- Fills the gap between a bearing's inner ring and the cheek of a fork, and takes the clamping force of the pivot pin.
- Datum: the inner ring's face. The cheek stands 2.5 mm from it.
- Pin: 10 mm, must slide through freely.
- Inner ring: its face ends at 12.9 mm in diameter; the seal beyond must not be touched.
- Eye around it: 16.5 mm bore to 1.2 mm from the datum, then a 14.5 mm rim to 2.0 mm. The spacer goes in before the bearing.
- It must not drop out when the pin is drawn, since open goods pass below.
- Clamping force about 7.5 kN. 240 a year.

A plain ring would do the clamping but could fall into the goods. So this one has a flange, 16 mm across, that sits behind the eye's 14.5 mm rim. The flange lies from 0.3 to 0.9 mm in a chamber 1.2 mm deep, with 0.3 mm free on each side, and never rubs on the eye.

Toward the bearing a nose of 12.8 mm touches only the inner ring. Toward the cheek a 14 mm neck passes the rim with 0.25 mm all round and stands 0.5 mm proud of it, so the eye turns clear of the fork.

The nose offers about 49 mm² to 7.5 kN, or some 150 MPa. I turn it from 42CrMo4 and grind the two end faces, since its length places the joint. The bore is 10.1 mm.

The part in CadQuery (millimetres):

```python
"""Wrist spacer."""

import cadquery as cq

EYE_BEARING, ELBOW_BEARING = (10, 19, 5), (20, 27, 4)  # 6800 and 6704, both 2RS
PIN_D, AXLE_D = EYE_BEARING[0], ELBOW_BEARING[0]
SPACER_D, SPACER_PLAY, SPACER_EDGE = {PIN_D: 12.8, AXLE_D: 22.2}, 0.1, 0.1
SPACER_L = 2.5
SPACER_NECK, SPACER_FLANGE, SPACER_FLANGE_AT = 14, 16, (0.3, 0.9)


def turned(corners):
    """A solid of revolution about z, from its half section (r, z)."""
    return cq.Workplane("XZ").polyline(corners).close().revolve(360, (0, 0), (0, 1))


length = SPACER_L

bore, nose, flange, neck, (low, high) = (PIN_D + SPACER_PLAY) / 2, SPACER_D[PIN_D] / 2, SPACER_FLANGE / 2, SPACER_NECK / 2, SPACER_FLANGE_AT

result = turned([
    (bore, 0),
    (nose, 0),
    (nose, low),
    (flange, low),
    (flange, high),
    (neck, high),
    (neck, length - SPACER_EDGE),
    (neck - SPACER_EDGE, length),
    (bore, length),
])
```
